A floor scrubber dries the floor with a bowed suction chamber. Needed: the chamber's front wall, to which the front rubber blade is clamped. Heights are measured down from the underside of the chamber's roof plate.

- The blade is 3 mm thick and lies on the wall's forward face, which is concave: 450 mm radius. Its top edge touches the roof.
- Blade and clamping strap have 4.5 mm holes at 7, 22 and 37 degrees to each side of the middle, 15 mm down.
- The blade's lip is 51 mm down and needs at least 18 mm free to bend.
- The blade runs on past the wall to 46.5 degrees each side, where it closes the chamber's ends.
- The roof is 4 mm stainless plate.
- A snag can pull on the lip with 600 N, gathered on about 100 mm of its length.
- Dirty water and detergent on both sides; 300 a year.

The wall only has to hold a curve and a row of screws, so it is a strip of 4 mm stainless 304, cut flat with its holes, bevelled along its top edge and then rolled to a 450 mm inner radius. It is welded under the roof and powder coated. Rolling a plain strip needs no special tool at this volume.

It is 29 mm high, which leaves 22 mm of blade free below it, and it spans 40 degrees each side, about 630 mm along the curve. Six M4 holes match the strap's. The wall is thick enough for M4 screws to thread straight into it, so no nuts sit inside the chamber to catch dirt.

In a snag, 600 N × 51 mm makes 31 N·m at the roof. On 100 mm of 4 mm wall (267 mm³) that is about 115 MPa, and 304 yields at about 210.

A fillet weld would not be as strong. The blade's top edge leaves no room for a fillet on the forward side, and a 4 mm fillet on the chamber side alone, with a throat of 2.8 mm (133 mm³), would see about 230 MPa and yield. So the wall's top edge has a 3 mm bevel at 45 degrees on the chamber side, and is welded through the full 4 mm and left flush on the forward side. The weld then sees the same 115 MPa as the plate. It is made before the chamber's rear wall goes on, which leaves only 3 mm of room at the ends.

The model, in FreeCAD:

```python
"""Bar front: the chamber's front wall. The underside of the roof lies at z = 91, z points up, and forward is -y."""

import FreeCAD as App
import Part
from FreeCAD import Vector
from math import cos, radians, sin

FRONT_ARC = (-111, 450)  # centre in y, and radius of the face that the blade lies on
FRONT_SPAN = 40  # half angle of the bar
BAR_TOP, BAR_LOW, BAR_T, BLADE_SCREW_Z = 95, 62, 4, 76
FRONT_SCREWS = (-37, -22, -7, 7, 22, 37)  # degrees
WELD_BEVEL = 3  # on the chamber side of the top edge, for a weld through the full wall


def arc_point(centre, r, angle, z):
    """A point on the arc about (0, centre), at this angle from +y toward +x."""
    return Vector(r * sin(radians(angle)), centre + r * cos(radians(angle)), z)


def make_bar_front():
    """A rolled strip with screw holes."""
    (fc, fr), top = FRONT_ARC, BAR_TOP - BAR_T
    outer = fr + BAR_T  # the longer arc is the chamber side
    section = [(fr, BAR_LOW), (outer, BAR_LOW), (outer, top - WELD_BEVEL), (outer - WELD_BEVEL, top), (fr, top)]
    points = [arc_point(fc, r, FRONT_SPAN, z) for r, z in section]
    profile = Part.Face(Part.makePolygon(points + points[:1]))
    wall = profile.revolve(Vector(0, fc, 0), Vector(0, 0, 1), 2 * FRONT_SPAN)

    holes = []
    for a in FRONT_SCREWS:
        way = Vector(sin(radians(a)), cos(radians(a)), 0)
        holes.append(Part.makeCylinder(4 / 2, BAR_T + 2, arc_point(fc, fr - 1, a, BLADE_SCREW_Z), way))
    return wall.cut(holes)


result = make_bar_front()
Part.show(result)
```
